Three planet pinions in a robot's shoulder and ankle reducer, each with 12 teeth of module 0.6, profile shift 0.4 and an axis on 18 mm radius, need a fixed internal gear that reacts 72 N m; their teeth lie from 1.5 to 9.9 mm behind the output bearing. The gear sits in an aluminium housing bore of 67 mm diameter that runs 7.5 mm back from the bearing, and must also keep the bearing's outer ring (58 to 66 mm) from moving back, clear of a shoulder 53.5 mm across that turns in the first 1 mm behind the bearing. A plate 49 mm across turns from 10 mm on, everything runs in grease, and the yearly need is 600.

The pinions fix the teeth: 12 + 2 × 18 / 0.6 = 72. Each mesh carries 72 / 0.0216 / 3 = 1.1 kN on an 8 mm face, which calls for hard flanks. The ring is turned from 16MnCr5 and broached, and only its teeth are case-hardened.

Its flange stays soft, so four 3 mm pin holes can be reamed through housing and gear together. Each pin takes 72 / 0.0335 / 4 = 540 N, or 76 MPa in shear, beside a light press fit of 0.03 mm.

A collar with a 61 mm bore stands 1.5 mm forward and bears on the bearing's outer ring, 3.7 mm clear round the turning shoulder; the teeth start 0.5 mm behind it. Behind the housing's seat the outside drops to 53 mm. That saves 21 g and still leaves 3.9 mm of rim over the tooth roots.

The model, in CadQuery:

```python
"""Middle ring gear, drawn about z. The drive's output face is at z = 0 and back is -z, so the output bearing's back is at z = -10.5."""

import math
import cadquery as cq

GAP = 0.5
PRESS = 0.03
PIN_PRESS = 0.02
BACKLASH, PINION_SHIFT = 0.06, 0.4

lip, lip_bore = 2, 61
module, teeth_count, width = 0.6, 72, 8
ring_seat, ring_od, ring_flange = 67, 53, 7.5
pin_diameter, pin_depth = 3 - PIN_PRESS, 3.5

race = -GAP - lip - 8  # the output bearing's back
teeth = (race - 1 - GAP, race - 1 - GAP - width)
flange = race - ring_flange
ring_pin_level = (teeth[0] + flange) / 2
ring_bore = module * (teeth_count - 2 + 2 * PINION_SHIFT)


def polar(radius, angle):
    return radius * math.cos(math.radians(angle)), radius * math.sin(math.radians(angle))


def internal_gear(module, teeth, shift):
    """The outline of the involute tooth spaces at 20 degrees, the first on +x, with straight lines between the flanks."""
    pitch = module * teeth / 2
    base, low, high = pitch * math.cos(math.radians(20)), pitch + module * (shift - 1), pitch + module * (shift + 1.25)

    def involute(r):
        return math.sqrt((r / base) ** 2 - 1) - math.acos(base / r)

    def half(r):
        thickness = module * (math.pi / 2 + 2 * shift * math.tan(math.radians(20))) + BACKLASH / 2
        return math.degrees(thickness / (2 * pitch) + involute(pitch) - involute(r))

    radii = (low, (low + high) / 2, high)
    sketch = cq.Workplane("XY")
    for k in range(teeth):
        angle = k * 360 / teeth
        start, middle, end = [polar(r, angle - half(r)) for r in radii]
        sketch = sketch.lineTo(*start) if k else sketch.moveTo(*start)
        sketch = sketch.threePointArc(middle, end)
        start, middle, end = [polar(r, angle + half(r)) for r in reversed(radii)]
        sketch = sketch.lineTo(*start).threePointArc(middle, end)
    return sketch.close()


od, edge = ring_seat + PRESS, 0.4
bore = ring_bore - 1

body = (
    cq.Workplane("XZ")
    .polyline([
        (lip_bore / 2, race),
        (od / 2 - edge, race),
        (od / 2, race - edge),
        (od / 2, flange),
        (ring_od / 2, flange),
        (ring_od / 2, teeth[1]),
        (bore / 2, teeth[1]),
        (bore / 2, teeth[0]),
        (lip_bore / 2, teeth[0]),
    ])
    .close()
    .revolve(360, (0, 0), (0, 1))
)

spaces = internal_gear(module, teeth_count, PINION_SHIFT).extrude(width).translate((0, 0, teeth[1]))
body = body.cut(spaces)

# The four pins that key the ring gear to its housing
pin_hole = (
    cq.Workplane("YZ", origin=(ring_seat / 2 - pin_depth, 0, ring_pin_level))
    .circle(pin_diameter / 2)
    .extrude(pin_depth + 1)
)
for k in range(4):
    body = body.cut(pin_hole.rotate((0, 0, 0), (0, 0, 1), 90 * k))

result = body
```
